A 1.5 mm sheet cover on a mobile robot has a flat side 1,050 mm long and 136.5 mm high between its rounded corners. It is held only at its ends, and gives way when someone presses a knee against it. Add a stiffener along the inside, halfway up, to withstand 300 N in the middle. Nothing else stands within 138 mm behind the sheet. The cover slides on sideways with the stiffener already attached. Two covers per robot and 100 robots a year make 200 pieces.

Sheet on edge is the cheapest stiffness here, so the rib is a flat strip, laser-cut from 2 mm DC01, the same steel as the cover, and welded to it along its straight edge.

Taken as a beam of 1,050 mm, 300 N in the middle gives 79 N m. At 45 mm depth the rib alone has 2 x 45² / 6 = 675 mm³, so it sees about 117 MPa; the cover's sheet helps and lowers that. A push from outside also puts the free edge in tension, so it won't buckle.

The bending falls off towards the ends, so the depth tapers over the last 150 mm on each side, from 45 to 12 mm. The knees of the taper have a 40 mm radius and the ends 5 mm, which leaves no sharp points for the fitter's hands.

The part in FreeCAD (millimetres):

```python
"""Waist rib."""

import FreeCAD as App
import Part
from FreeCAD import Vector

WAIST_X = 645
WAIST_R = 120
WAIST_RIB = (45, 2)


def make_waist_rib():
    """Stiffens the waist's long face, which is y = 0."""
    (w, t), x = WAIST_RIB, WAIST_X - WAIST_R
    corners = [(-x, 0), (x, 0), (x, 12), (x - 150, w), (150 - x, w), (-x, 12)]
    points = [Vector(*c, 0) for c in corners]
    rib = Part.Face(Part.makePolygon(points + points[:1])).extrude(Vector(0, 0, t))
    for y, radius in ((12, 5), (w, 40)):
        edges = [
            e for e in rib.Edges
            if abs(e.CenterOfMass.z - t / 2) < 1e-4 and abs(e.CenterOfMass.y - y) < 1e-4
        ]
        rib = rib.makeFillet(radius, edges)
    return rib


result = make_waist_rib()
Part.show(result)
```
